- Moves a robot's tool shaft up and down. Datum: the tool axis, x = 0; all three axes lie on one line and must be parallel.
- x 0: the shaft hangs in two bearings, 20 × 37 × 9, put in from above under a cap with a 4.5 mm spigot.
- x 54: ball screw nut, body Ø39, flange below, four M5 at radius 25, 60° either side of the x line. It must find its own place before it is tightened.
- x 97: ball bush Ø32 × 42 with two ring grooves, 30.5 mm over their outer edges and 1.6 wide.
- A fixed tube, Ø12, stands at x 108, y 29.
- Screw force: up to 630 N. In a fall the plate lands on a ring, Ø48, round the shaft, and the screw's inertia pulls it on with about 2.4 kN.
- 1 m/s, indoors; 150 a year.

The bores for the bearings and the bush, and the underside that the nut's flange bears on, decide how freely the lift runs. So the three bores are finished in one set-up, with the plate clamped on its finished underside and square to it, in a plate milled from 6061. Aluminium keeps the moving mass down.

The bush sets the thickness: 27.3 mm fits between its two grooves, and a circlip on each side holds it. The shaft's bearings sit 22 mm deep on a lip of Ø33. The cap's spigot, half a millimetre longer than the rest of the seat, clamps them by four M4 screws on Ø47.

For the screw nut the bore is 39.6 mm, 0.3 mm clear all round, and the holes for its screws leave it 0.25 mm of float. The nut settles while the stroke is run and is then tightened.

The outline is a taut line round radii of 29, 31 and 20 mm, which passes the tube by 5 mm. With 2.4 kN on a 54 mm arm, 130 N m, the section through the nut's bore sees about 47 MPa. The underside round the shaft stays flat for landing. The plate is left bare.

CAD program (FreeCAD, mm):

```python
"""Lift plate."""

import math

import FreeCAD as App
import Part
from FreeCAD import Vector

PITCH = {2.5: 0.45, 3: 0.5, 4: 0.7, 5: 0.8, 6: 1, 8: 1.25, 12: 1.75}
LEAD_IN = 0.5


def circle_of(diameter, count, start=0, centre=(0, 0)):
    turns = [math.radians(start + 360 * k / count) for k in range(count)]
    return [(centre[0] + diameter / 2 * math.cos(a), centre[1] + diameter / 2 * math.sin(a)) for a in turns]


SCREW_X = 54
GUIDE_X = 97
QUILL_BEARING = (20, 37, 9)
BALL_SCREW = {"d": 20, "lead": 20, "drive": 12, "drive_z": 17, "key_l": 16, "stub": 8, "nut": 39, "nut_l": 47, "flange": 62, "flange_t": 10, "flats": 46}
NUT_BORE = BALL_SCREW["nut"] + 0.6  # the nut floats in the lift plate, and is screwed tight once the stroke has been run
NUT_SCREWS = [(25 * math.cos(math.radians(a)), 25 * math.sin(math.radians(a))) for a in (60, 120, 240, 300)]
BUSH = {"d": 32, "length": 42, "span": 30.5, "groove": 1.6, "root": 30.3}  # ball bush 20
CARRIAGE_T = BUSH["span"] - 2 * BUSH["groove"]
CARRIAGE_OUTLINE = [(0, 0, 29), (SCREW_X, 0, 31), (GUIDE_X, 0, 20), (SCREW_X, 0, 31)]  # x, y, radius of each round
QUILL_SEAT, QUILL_LIP_D = 22, 33
NIP = 0.5  # under the bearing cap, so that the rings are clamped whatever their width
QUILL_CAP = {"d": 56, "t": 6, "spigot": QUILL_BEARING[1], "spigot_h": QUILL_SEAT + NIP - 2 * QUILL_BEARING[2], "bore": 33, "screws": circle_of(47, 4, 45), "sunk": False}  # its flange carries the screws' pull over the gap


def moved(points, x):
    return [(u + x, v) for u, v in points]


def over(points, z=0):
    """Places on a face that looks up."""
    return [App.Placement(Vector(x, y, z), App.Rotation()) for x, y in points]


def under(points, z=0):
    """Places on a face that looks down."""
    return [App.Placement(Vector(x, y, z), App.Rotation(Vector(1, 0, 0), 180)) for x, y in points]


def spun(outline):
    """A solid of revolution about z, from (diameter, z) corners."""
    corners = [Vector(d / 2, 0, z) for d, z in outline]
    face = Part.Face(Part.makePolygon(corners + corners[:1]))
    return face.revolve(Vector(0, 0, 0), Vector(0, 0, 1), 360)


def hole(places, *steps, lead=0, point=False):
    """A stepped hole of (diameter, depth) steps below each place."""
    outline, z = [(0, 0)] + [(steps[0][0] + 2 * lead, 0)] * bool(lead), -lead
    for d, depth in steps:
        outline += [(d, z), (d, -depth)]
        z = -depth
    cutter = spun(outline + [(0, z - 0.3 * d * point)])
    return [cutter.transformed(place.toMatrix()) for place in places]


def drill_depth(m, depth):
    return depth + 3 * PITCH[m]


def tapped(places, m, depth):
    return hole(places, (m, depth), (m - PITCH[m], drill_depth(m, depth)), point=True)


def tangents(rounds):
    """The straight runs of a taut line laid anticlockwise about (x, y, radius) rounds."""
    runs = []
    for (x, y, r), (u, v, s) in zip(rounds, rounds[1:] + rounds[:1]):
        a = math.atan2(v - y, u - x) - math.acos((r - s) / math.hypot(u - x, v - y))
        runs.append(((x + r * math.cos(a), y + r * math.sin(a)), (u + s * math.cos(a), v + s * math.sin(a))))
    return runs


def taut(rounds):
    runs = tangents(rounds)
    edges = []
    for (start, end), (following, _), (x, y, r) in zip(runs, runs[1:] + runs[:1], rounds[1:] + rounds[:1]):
        a = math.atan2(end[1] - y, end[0] - x)
        sweep = (math.atan2(following[1] - y, following[0] - x) - a) % (2 * math.pi)
        middle = Vector(x + r * math.cos(a + sweep / 2), y + r * math.sin(a + sweep / 2), 0)
        edges.append(Part.LineSegment(Vector(*start, 0), Vector(*end, 0)).toShape())
        edges.append(Part.Arc(Vector(*end, 0), middle, Vector(*following, 0)).toShape())
    return Part.Face(Part.Wire(edges))


plate = taut(CARRIAGE_OUTLINE).extrude(Vector(0, 0, CARRIAGE_T))
# the spline shaft's bearings
holes = hole(over([(0, 0)], CARRIAGE_T), (QUILL_BEARING[1], QUILL_SEAT), (QUILL_LIP_D, CARRIAGE_T), lead=LEAD_IN)
holes += tapped(over(QUILL_CAP["screws"], CARRIAGE_T), 4, 10)
for x, d in ((SCREW_X, NUT_BORE), (GUIDE_X, BUSH["d"])):
    holes += hole(under([(x, 0)]), (d, CARRIAGE_T), lead=LEAD_IN)
holes += tapped(under(moved(NUT_SCREWS, SCREW_X)), 5, 12)

result = plate.cut(holes)
Part.show(result)
```
